- Closes the open top of a tin robot's torso and carries its neck and head.
- Datum: torso axis at the walls' top edge; x sideways, y backward.
- Walls, 0.25 mm tinplate, outer faces: sides at x ±21; back at y 18, with 45° bevels that cut 6.5 mm off both rear corners; chest at y −16.1, leaning back 17° toward the top. The chest's sheet laps both side walls with lips that reach 1.6 mm back from its face, stand 0.3 mm proud of the sides and end 0.6 mm below the edge.
- The walls have four slots, 2.8 mm wide and 0.9 high, centred 1.24 mm below the edge: one in each side at y −3, one in the middle of each bevel.
- The neck, a cup 13.4 mm across, stands on the axis. Its two tabs, 2.5 mm wide, point down at y ±6.6.
- This piece goes on last, when nobody can reach inside.
- Load: the robot, up to 1.2 N, lifted by its head. Indoor use.
- 20,000 a year.

The inside is out of reach, so the deck has to lock from outside. I stamp it from 0.25 mm tinplate, with six lips folded down over the walls, 0.05 mm clear of them.

The two side lips and the two bevel lips each carry a hook, 2.5 mm wide. They leave the die 60° open. Pressing a lip shut swings its hook into the wall's slot. The lips reach 0.65 mm below the edge, which puts the hook's upper face 0.80 mm down, just under the slot's top at 0.79. The deck therefore cannot lift noticeably.

The front lip is bent only 73°, so that it lies on the leaning chest. It and the back lip have no hooks, since the four others hold the deck.

Two slots of 2.8 × 0.7 mm at y ±6.5 take the neck's tabs. They are wider than an ordinary tab slot because the tabs are cut from a round wall and are slightly curved.

CAD program (CadQuery, mm):

```python
"""Deck."""

from math import hypot, radians, sqrt, tan
import cadquery as cq

TIN = 0.25
FOLD = 0.15  # inside radius of lips and tabs
LAP = 0.05  # play between a lip and the wall that it laps
TAB_W = 2.5
SLOT_L, SLOT_W = 2.8, 0.5
TUCK_L = 0.8
TORSO_W = 42
TORSO_H = 50
BACK_Y = 18
BEVEL = 6.5
CREASE_Y = -22.5
CREASE_H = 29
CHEST_LEAN = 17
FRONT_LIP = 1.6  # depth of the chest's lips on the side walls; the deck's side lips start behind them
DECK_LIP, DECK_TAB_Y = 0.9, -3  # the deck is a pressing of its own, and its front lip laps the chest
NECK_D = 13.4


def on(body, x=0.0, y=0.0, turn=0.0):
    """The body turned about z, then moved to x, y."""
    return body.rotate((0, 0, 0), (0, 0, 1), turn).translate((x, y, 0))


def setback(angle):
    """From the outer corner of a bend to where its radius starts."""
    return (FOLD + TIN) * tan(radians(abs(angle)) / 2)


def strip(width, length, r):
    """A flat that starts at the x axis and runs along y, with rounded corners at the tip."""
    return (
        cq.Workplane("XY")
        .box(width, length, TIN, centered=(True, False, False))
        .edges("|Z and >Y")
        .fillet(r)
    )


def bend(flap, width, angle):
    """Bends the sheet down at the x axis, and carries the flap on from the end of the bend."""
    return (
        cq.Workplane("XZ")
        .center(0, 0)
        .rect(width, TIN, centered=(True, False))
        .revolve(angle, (0, -FOLD), (-1, -FOLD))
        .union(flap.rotate((0, 0, -FOLD), (1, 0, -FOLD), -angle))
    )


def lip(width, depth, angle, tucks=()):
    """A lip that laps over a wall, with hooks that sit in the wall's slots."""
    run = depth - setback(angle)
    rim = strip(width, run, min(run * 0.7, 1.5))
    for x in tucks:
        hook = bend(strip(TAB_W, TUCK_L, 0.4 * TUCK_L), TAB_W, 90)
        rim = rim.union(on(hook, x, run))
    return bend(rim, width, angle)


COLLAR_Y = CREASE_Y + (TORSO_H - CREASE_H) * tan(radians(CHEST_LEAN))
LAPPED = LAP - FOLD  # from the face of a wall to where the bend of a lip starts

# the outline of the deck, up to where the lips start
front = COLLAR_Y - LAP + FOLD * tan(radians(90 - CHEST_LEAN) / 2)
x, y, bevel = TORSO_W / 2 + LAPPED, BACK_Y + LAPPED, BEVEL + LAPPED * (2 - sqrt(2))
side_end, back_end = y - bevel, x - bevel
side_start = front + FRONT_LIP + 0.4

part = (
    cq.Workplane("XY")
    .polyline([(x, front), (x, side_end), (back_end, y), (-back_end, y), (-x, side_end), (-x, front)])
    .close()
    .extrude(TIN)
)
slots = (
    cq.Workplane("XY")
    .pushPoints([(0, side * (NECK_D / 2 - TIN * 0.8)) for side in (1, -1)])
    .rect(SLOT_L, SLOT_W + 0.2)
    .extrude(1.0, both=True)
)
part = part.cut(slots)

part = part.union(on(lip(2 * x - 0.4, DECK_LIP, 90 - CHEST_LEAN), 0, front, 180))
part = part.union(on(lip(2 * back_end - 0.6, DECK_LIP, 90), 0, y))
for side in (1, -1):
    middle = (side_start + side_end - 0.3) / 2
    side_lip = lip(side_end - 0.3 - side_start, DECK_LIP, 90, [side * (middle - DECK_TAB_Y)])
    bevel_lip = lip(hypot(x - back_end, y - side_end) - 0.6, DECK_LIP, 90, [0])
    part = part.union(on(side_lip, side * x, middle, -90 * side))
    part = part.union(on(bevel_lip, side * (x + back_end) / 2, (y + side_end) / 2, -45 * side))

result = part
```
